Each drive servo of a small robot drops into a cradle from above, wheel and all. Your part keeps it there and closes the hole that it came through.

Datum: midway between the tops of two posts, x toward the wheel. The posts are 5.5 mm wide, 29.1 apart along y, with pilots for 2.2 mm screws. The servo's upper side is level with their tops; it is 23.2 long in y and runs from x -11.5 to 10.5. A foam pad under it pushes up with 20 N, and a leaning child adds up to 50 N at x 21.5 through the wheel. A rib under the servo's inner end, at x -10.5, and slots at its flange limit the tilt.

The wall's notch is 23.6 wide; its rim runs from x 12.8 to 16, up to z 10.75. The upper body reaches x 12.5 above z 7.75, the wheel starts at x 17.75, and over the front servos a circuit board covers x up to 5 from z 2.75. 800 a year.

One piece does both jobs: a flat plate from post to post, and an upstand in the notch.

The plate is 2 mm thick, which clears the circuit board by 0.75 mm, and lies flat on the posts, so the screws pull it down without bending it. With 70 N squarely from below, each screw holds 35 N. The neck, 5.5 mm wide where the plate meets the post, is 2.95 mm from the screw: 35 x 2.95 / (5.5 x 2²/6) = 28 MPa. PLA stands about 50 MPa along its layers, so the clamp is printed solid and flat, with the layers running from screw to screw. A tilted servo turns about the rib, with the wheel's 50 N 32 mm from it and the pad's 20 N 10 mm from it. It presses 10.5 mm out from the screws with (50 x 32 + 20 x 10)/21 = 86 N and twists the same section; whether the slots relieve it in time needs a test.

The upstand is 3.2 mm thick, like the rim, and ends level with it. At 23.2 mm wide it has 0.2 mm a side in the notch. A 0.3 mm chamfer on its inner top edge leads the body in.

CAD program (build123d, mm):

```python
"""Servo clamp. Holds a servo down on its pad, and its upstand closes the notch in the tub's wall. Origin: on the underside, between the screws; x points outward"""

from build123d import *

TYRE_D = 60
AXLE_Z = TYRE_D / 2
PUSH = 0.2
MOUTH = 0.3
CLEAR_22 = 2.5
POST_W = 5.5
TUB_Z = 17.5
TUB_W = 85
TUB_H = 29.5
RIM = 3.2  # it centres the body, with 0.3 of play all round
CASE_L = 23.2
CASE_W = 12.5
CLAMP_Z = AXLE_Z + CASE_W / 2
CLAMP_X, CLAMP_T = 26.5, 2
CLAMP_PITCH = CASE_L + 2 * PUSH + POST_W
BASE = (Align.CENTER, Align.CENTER, Align.MIN)

reach = TUB_W / 2 - CLAMP_X
with BuildPart() as clamp:
    with BuildSketch():
        SlotCenterToCenter(CLAMP_PITCH, POST_W, rotation=90)
        with Locations(((reach - POST_W / 2) / 2, 0)):
            Rectangle(reach + POST_W / 2, CASE_L)
        with GridLocations(0, CLAMP_PITCH, 1, 2):
            Circle(CLEAR_22 / 2, mode=Mode.SUBTRACT)
    extrude(amount=CLAMP_T)
    with Locations((reach - RIM / 2, 0)):
        Box(RIM, CASE_L, TUB_Z + TUB_H - CLAMP_Z, align=BASE)
    chamfer(clamp.edges().group_by(Axis.Z)[-1].sort_by(Axis.X)[0], MOUTH)  # the rim's lead-in runs on

result = clamp.part
```
